Design the wheel body that carries a soft tyre on a small indoor robot. There is one at each end of a driven axle, so we need 400,000 a year.

Measure outward from the side face of the axle's carrier. The axle is 2.0 mm steel and ends at 4.9, knurled from 0.7 to its end. The wheel is pushed on with a hand press and mustn't rub on the carrier. The tyre is a separate elastic ring: 12.0 mm bore, 2.0 thick, 3.8 wide. It must stay on when the wheel is dragged sideways.

The whole axle swivels about an upright axis 8.5 mm inside that side face, and nothing may pass 17 mm from that axis. The wheel turns at 156 rpm. Allow for 40 mN·m at stall and for 50 N if someone leans on the robot.

The tyre decides the rim. A groove 12.3 mm across stretches it by 2.5% so that it grips, and flanges 0.8 wide and 0.5 to 0.6 high hold it against side drag. The groove needs two slides in the mould, which this volume easily pays for.

The bore is 1.92 mm, a press fit on the knurled axle, and 4.7 deep with a closed end of 0.7. The axle stops on that end, which leaves 0.2 mm between wheel and carrier every time.

PP is cheap and tough enough: 50 N on a bore of 2 by 4.7 mm is about 5 MPa. A 1.5 mm web joins the hub to a 1.2 mm rim, so no section is thick enough to sink badly. At 5.4 mm wide, the outer corner passes 15.5 mm from the swivel axis, inside the 17 allowed.

The model, in CadQuery:

```python
"""Drive wheel. The tyre is stretched into the groove between two flanges.

z runs outward along the axle from the wheel's inner face, which stands 0.2 outside the carrier's side face.
"""

import cadquery as cq

WALL = 1.5
THIN = 1.2  # the rim, under the tyre
LEAD = 0.3  # lead-in chamfers
SHAFT_D = 2.0
PRESS_FIT = 0.08
PRESS_D = SHAFT_D - PRESS_FIT
BORE_FLOOR = 0.7  # a blind bore's floor is the stop for the shaft that is pressed in
HUB_D = 4.4
WHEEL_D, TYRE_T, TYRE_W, WHEEL_W, TYRE_STRETCH = 16.0, 2.0, 3.8, 5.4, 0.3

r, flange = WHEEL_D / 2 - TYRE_T + TYRE_STRETCH / 2, (WHEEL_W - TYRE_W) / 2

result = (
    cq.Workplane("XZ")
    .polyline([
        (PRESS_D / 2 + LEAD, 0),
        (r + 0.6, 0),
        (r + 0.6, flange - 0.05),
        (r, flange),
        (r, WHEEL_W - flange),
        (r + 0.5, WHEEL_W - flange + 0.05),
        (r + 0.5, WHEEL_W - LEAD),
        (r + 0.2, WHEEL_W),
        (r - THIN, WHEEL_W),
        (r - THIN - 0.1, WALL),
        (HUB_D / 2 + 0.1, WALL),
        (HUB_D / 2, WHEEL_W),
        (0, WHEEL_W),
        (0, WHEEL_W - BORE_FLOOR),
        (PRESS_D / 2, WHEEL_W - BORE_FLOOR),
        (PRESS_D / 2, LEAD),
    ])
    .close()
    .revolve(360, (0, 0, 0), (0, 1, 0))
)
```
